A driver of 1,000 N stands on a folding platform at the tail of a sweeper. Two brackets, left and right, hold its hinge and the bumper on which it comes to rest. That makes 400 a year.

The bracket stands on the rear face of a steel cross member that is 60 mm high. The hinge's 10 mm pin lies 30 mm behind that face and 32 mm above the member's underside. The bumper is a tube 25 mm deep and 50 high. Its front face is 43 mm behind the cross member, and its top must lie 17 mm below the hinge's centre, or the platform won't stop level. The platform's side flanges come down on it 1.5 mm inside the brackets. With the driver midway along the outer edge, each bracket gets 4.1 kN upward at the pin and 4.6 kN downward from the bumper, 64 mm behind the cross member. A driver in a corner puts up to nearly twice that on one bracket. It stands in road spray.

The height between pin and bumper matters most, so one laser cut sets both. The plate has a 10.2 mm hole for the pin, and a nose that reaches 18 mm over the bumper, with its underside 17 mm below the hole. The welder pushes the tube up against the nose and forward against the edge below it, and needs no jig for the height. The nose is welded to the tube on its outer side only: a 3 mm bead on the inner side would reach under the platform's flange and hold it off the bumper.

At the cross member the two forces leave 4.6 × 64 − 4.1 × 30, about 170 N m. The plate is 58 mm high there. In 6 mm S235 that gives 51 MPa, or about 100 with the driver in a corner. The pin presses on the hole with 4,100 / (10 × 6) = 68 MPa.

Below, the plate runs down to the bumper's underside, so the weld has the tube's full 50 mm. It is coated with the frame.

CAD program (FreeCAD, mm):

```python
"""Tail bracket. The bumper is welded up against its nose, which sets the platform's stop from the hinge's hole.

Drawn in side view in the machine's coordinates: x runs rearward, and y up from the ground.
The cross member's rear face is at x = 860, and its underside at y = 185.
"""

import math

import FreeCAD as App
import Part
from FreeCAD import Vector

BEAM = (40, 60, 3)
REAR_BAR = (25, 50, 2)
LOW_X = (430, 840)
LOW_Z = 215
REAR_BUMPER_X = 915.5
REAR_BUMPER_Z = 175
LOW_TOP = LOW_Z + BEAM[1] / 2
LOW_BOTTOM = LOW_Z - BEAM[1] / 2
HINGE_AT = (890, 217)


def rounded(points, radius):
    """A polygon with round corners: one radius, or one for each corner."""
    radii = radius if isinstance(radius, tuple) else [radius] * len(points)
    corners = [Vector(x, y, 0) for x, y in points]
    edges = []
    ends = []  # where each corner begins and ends
    for i, (corner, r) in enumerate(zip(corners, radii)):
        if not r:
            ends.append((corner, corner, None))
            continue
        before = (corners[i - 1] - corner).normalize()
        after = (corners[(i + 1) % len(corners)] - corner).normalize()
        half = before.getAngle(after) / 2
        setback = r / math.tan(half)
        middle = corner + (before + after).normalize() * (r / math.sin(half) - r)
        ends.append((corner + before * setback, corner + after * setback, middle))
    for i, (start, end, middle) in enumerate(ends):
        if middle is not None:
            edges.append(Part.Arc(start, middle, end).toShape())
        edges.append(Part.LineSegment(end, ends[(i + 1) % len(ends)][0]).toShape())
    return Part.Face(Part.Wire(edges))


def flat_plate(outline, thick, *drilled):
    """A plate on z = 0; drilled is pairs of a diameter and its places."""
    plate = outline.extrude(Vector(0, 0, thick))
    for d, points in drilled:
        for x, y in points:
            plate = plate.cut(Part.makeCylinder(d / 2, thick + 2, Vector(x, y, -1)))
    return plate


TAIL_BRACKET_T = 6

front, back = LOW_X[1] + BEAM[0] / 2, REAR_BUMPER_X - REAR_BAR[0] / 2
low, high, nose = REAR_BUMPER_Z - REAR_BAR[1] / 2, REAR_BUMPER_Z + REAR_BAR[1] / 2, back + 18
outline = rounded([(front, LOW_BOTTOM), (back - 20, low), (back, low), (back, high), (nose, high), (nose, high + 8), (back, LOW_TOP - 2), (front, LOW_TOP - 2)], (0, 6, 0, 0, 0, 6, 12, 0))

result = flat_plate(outline, TAIL_BRACKET_T, (10.2, [HINGE_AT]))
Part.show(result)
```
